Three places in our log grapple should share one pivot pin, which makes 900 a year.

Two are jaw pivots. From the outer face of the jaw, the pin passes 42 mm of tine and spacer, a 45 mm bushed boss with 1 mm of play at each end, and an 8 mm lever: 97 mm in all. The third holds the hydraulic ram: a 12 mm lever, a 78 mm eye with 1 mm of play at each end, and an 8 mm lever, 100 mm in all. Plates are reamed to 25 mm. The bushes have a 25 mm bore, are 20 mm long and sit flush in the ends of boss and eye.

A 6 mm keeper plate with a 22.3 mm hole will be welded to the pin's outer end, so that it can neither turn nor slide. The ram pushes with 56 kN; when a jaw is blocked, each of its pivots takes about 70 kN. Grease, grit and rain are normal.

A blocked jaw's pivot governs. The bush beside the lever carries 35 kN, 15 mm from the lever's middle. That bends the pin with 525 N m, or about 345 MPa in a 24.95 mm shank. Quenched and tempered 42CrMo4 carries this, and its shank can be induction-hardened against grit.

The shank is 101 mm long, so it reaches through the 100 mm stack and stands out 4 mm at the jaw pivots, where that does no harm. One length for all three places means one drawing and one spare. The diameter leaves 0.05 mm of clearance in the bushes.

At the outer end a 22 mm spigot, 7 mm long, goes through the keeper, whose face rests on the shoulder. The weld then lies outside, away from the running surface. The tip is tapered over 2 mm to find the far lever. The pin is turned, welded to its keeper while soft, then hardened, ground and plated.

The model, in CadQuery:

```python
"""Middle pin."""

import cadquery as cq

PLATE_T = 6
PLAY = 0.05  # running clearance, taken off the shaft
PIN_D = 25
KEEPER_SPIGOT = 22
PIN_L = {"short": 77, "middle": 101, "long": 166}

length = PIN_L["middle"]

r, spigot, top = (PIN_D - PLAY) / 2, KEEPER_SPIGOT / 2, PLATE_T + 1
pin = (
    cq.Workplane("XZ")
    .polyline([(0, -length), (r - 1, -length), (r, 2 - length), (r, 0), (spigot, 0), (spigot, top - 1), (spigot - 1, top), (0, top)])
    .close()
    .revolve(360, (0, 0), (0, 1))
)

result = pin
```
